The rear of a gas-tight nitrogen cabinet stands against a cleanroom wall. This panel closes it, and forms the back of the duct in which the gas returns to the fan.

Requirements, with depths measured from the cabinet's front:
- Sides 997 mm apart inside, ending at 500 mm, where the wall begins
- Floor ends at 478.5 mm
- Height 1495 mm, from the channels under the floor to the underside of the roof, which runs on to 500 mm
- A 3.5 mm cable on tie mounts 4.5 mm high climbs the outside and passes up through the roof at 489 mm; it must not be pinched against the wall
- Up to 100 Pa over room pressure inside, or about 150 N on the whole panel
- It is the last piece of the shell, so its seams can be reached only from outside
- Inner face smooth enough to wipe
- 120 a year

Once this panel is on, nobody can weld from inside. I therefore make it a shallow channel with its side flanges pointing outward: 1.5 mm 304 sheet, laser-cut, folded twice and TIG-welded. The flanges end level with the cabinet's sides at 500 mm, where the torch gets at them easily.

The web's outer face lies at 480 mm, directly behind the floor's edge. That leaves a recess 20 mm deep. Cable and tie mounts need 4.5 + 3.5 = 8 mm of it, and where the cable passes through the roof it needs 489 + 3.5 / 2 - 480 = 10.75 mm, so the cabinet can stand at the wall without touching them.

The panel has no holes. Every opening would be one more place to seal, and the duct is cleaned from the front. The tie mounts are glued to the outer face.

At 100 Pa the load is 100 × 0.997 × 1.495 = 149 N, spread along welded edges all round.

CAD program (FreeCAD, mm):

```python
"""Back panel. Stands on the base channels.

y = 0 is the web's outer face, 480 mm behind the cabinet's front, and y runs to the rear; z = 0 is the panel's foot.
"""

import FreeCAD as App
import Part
from FreeCAD import Vector

SHEET = 1.5
WIDTH = 1000
BASE_Z, BODY_H = 105, 1540
END_RAIL = 45
HALF = WIDTH / 2
INNER = HALF - SHEET
FLOOR_Z = BASE_Z + END_RAIL
ROOF_Z = BASE_Z + BODY_H
CHAMBER_H = ROOF_Z - SHEET - FLOOR_Z
WALL_FLANGE = 20


def rounded_block(half, y, radius):
    """A block from y to the flange ends, with its two upright edges at y rounded."""
    height = CHAMBER_H + SHEET
    block = Part.makeBox(2 * half, WALL_FLANGE - y, height, Vector(-half, y, 0))
    edges = [e for e in block.Edges
             if abs(e.CenterOfMass.y - y) < 0.01 and abs(e.CenterOfMass.z - height / 2) < 0.01]
    return block.makeFillet(radius, edges)


outside = rounded_block(INNER, -SHEET, 2 * SHEET)
inside = rounded_block(INNER - SHEET, 0, SHEET)
panel = outside.cut(inside)

result = panel
Part.show(result)
```
